To give a robot its long reach, the turning forearm tube and the wrist must be joined across 280 mm, with a cable bundle passing through the middle. Both neighbours have a 176 mm recess, 5 mm deep, and twelve M12 positions on a 212 mm circle, at 20, 60, 80, 100, 120 and 160° and opposite; the tube has clearance holes and the wrist has threads. From the tube's face, a sheet sleeve of 238 mm bore needs M6 threads at 15 mm (40, 140, 220 and 320°), 82 mm (0 and 180°) and 265 mm (all six angles), and a cable post needs an M12 thread at 165 mm and 90°; bending reaches 5.8 kN m under braking, torque 2.2 kN m, and 2,500 are made a year.

It is a flanged pipe, and at this number I cast it in ductile iron, lying, round one straight core. The bore stays as cast at 161 mm. With 185 mm outside, the wall is 12 mm and bending gives 5.8 × 10⁶ / 265,000 = 22 MPa, so the tube is stiff rather than highly stressed.

Both flanges are 238 mm across, which also seats the sleeve, and 30 mm thick. The rear one has blind M12 threads, 23 mm deep, for screws from the tube. The front one has through holes, and its back is faced for the screw heads. The screws are not evenly spaced, and the tube turns, so I take the weaker direction: the most loaded screw gets 5,800 × 0.94 / (0.106 × 4.65) = 11 kN, far below an M12's preload.

A 4 mm spigot at each end centres the joints. The sleeve's threads in the flanges lie at angles between the M12 holes, and two cast bosses carry the pair at 82 mm. Flanges and spigots are turned from both ends.

The model, in CadQuery:

```python
"""Extender. z runs along its axis: the tube's face is at z = 655, the wrist's at z = 935. Angles count from +x toward +y."""

from math import cos, radians, sin, tan
import cadquery as cq

DRAFT = 1.5
LEAD_IN = 0.8
RUN_IN = 3
PLAY = 0.06
PITCH = {6: 1, 12: 1.75}
CLEAR = {12: 13.5}
DRILL_POINT = 140
EXTENDER_POST = (0, 92.5, 820)
TUBE_Z = (-332, 655)
EXTENDER_END = 935
TUBE_D = 185
TUBE_WALL = 12
TUBE_FLANGE = (238, 30)
TUBE_PILOT = (176, 4)
TUBE_PCD = 212
TUBE_SCREW_ANGLES = (20, 60, 80, 100, 120, 160)
SLEEVE_SCREWS = [(737, 0), (920, 0), (670, 40), (920, 40), (670, 140), (920, 140)]


def polar(r, angle):
    return r * cos(radians(angle)), r * sin(radians(angle))


def tapped(m, depth, pilot=0):
    """The cutter of a tapped hole that goes down from the origin."""
    core, deep = (m - PITCH[m]) / 2, pilot or depth + 3 * PITCH[m]
    tip = deep + core / tan(radians(DRILL_POINT / 2))
    return (
        cq.Workplane("XZ")
        .polyline([(0, -tip), (core, -deep), (core, -depth), (m / 2, -depth), (m / 2, RUN_IN), (0, RUN_IN)])
        .close()
        .revolve(360, (0, 0), (0, 1))
        .val()
    )


z0, z1, r, big, thick = TUBE_Z[1], EXTENDER_END, TUBE_D / 2, TUBE_FLANGE[0] / 2, TUBE_FLANGE[1]
bore = r - TUBE_WALL
pilot = TUBE_PILOT[0] / 2 - PLAY
relief = r + 1.5
cast = big + 3 - r  # how far the cast flanges stand out from the tube

# The tube with its flanges and pilots
body = (
    cq.Workplane("XZ")
    .polyline([
        (bore, z0 - TUBE_PILOT[1]),
        (pilot - LEAD_IN, z0 - TUBE_PILOT[1]),
        (pilot, z0 - TUBE_PILOT[1] + LEAD_IN),
        (pilot, z0),
        (big - LEAD_IN, z0),
        (big, z0 + LEAD_IN),
        (big, z0 + thick + 8 * 3 / cast),
        (r, z0 + thick + 8),
        (r, z1 - thick - 6),
        (relief, z1 - thick - 6 + 4 * (relief - r) / cast),
        (relief, z1 - thick),  # faced off behind the flange, under the screws' heads
        (big, z1 - thick),
        (big, z1 - LEAD_IN),
        (big - LEAD_IN, z1),
        (pilot, z1),
        (pilot, z1 + TUBE_PILOT[1] - LEAD_IN),
        (pilot - LEAD_IN, z1 + TUBE_PILOT[1]),
        (bore, z1 + TUBE_PILOT[1]),
    ])
    .close()
    .revolve(360, (0, 0), (0, 1))
    .edges(cq.selectors.BoxSelector((-1, -1, z0 + thick + 7), (1, 1, z0 + thick + 9)))
    .fillet(10)
)

# Sleeve posts, turned off flush with the flanges
height = big - r + 9
envelope = cq.Workplane("XY", origin=(0, 0, z0)).circle(big).extrude(z1 - z0)
for side in (1, -1):
    post = cq.Solid.makeCone(
        11 + height * tan(radians(2 * DRAFT)), 11, height,
        cq.Vector(side * (r - 6), 0, SLEEVE_SCREWS[0][0]), cq.Vector(side, 0, 0),
    )
    body = body.union(envelope.intersect(cq.Workplane(obj=post)))

# Wrist screws and tie post
tube_screws = [polar(TUBE_PCD / 2, a + half) for half in (0, 180) for a in TUBE_SCREW_ANGLES]
body = (
    body.copyWorkplane(cq.Workplane("XY", origin=(0, 0, z1)))
    .pushPoints(tube_screws)
    .hole(CLEAR[12], thick + 1)
    .copyWorkplane(cq.Workplane("ZX", origin=EXTENDER_POST))
    .hole(12, TUBE_WALL + 4)
)

# Tube screws
thread = tapped(12, 23, 26)
threads = [thread.moved(cq.Plane((x, y, z0), (1, 0, 0), (0, 0, -1)).location) for x, y in tube_screws]

# Sleeve screws
thread = tapped(6, 12)
for half in (0, 180):
    for z, a in SLEEVE_SCREWS:
        seat = cq.Plane((*polar(big, a + half), z), (0, 0, 1), (*polar(1, a + half), 0))
        threads.append(thread.moved(seat.location))

for thread in threads:
    body = body.cut(cq.Workplane(obj=thread))

result = body
```
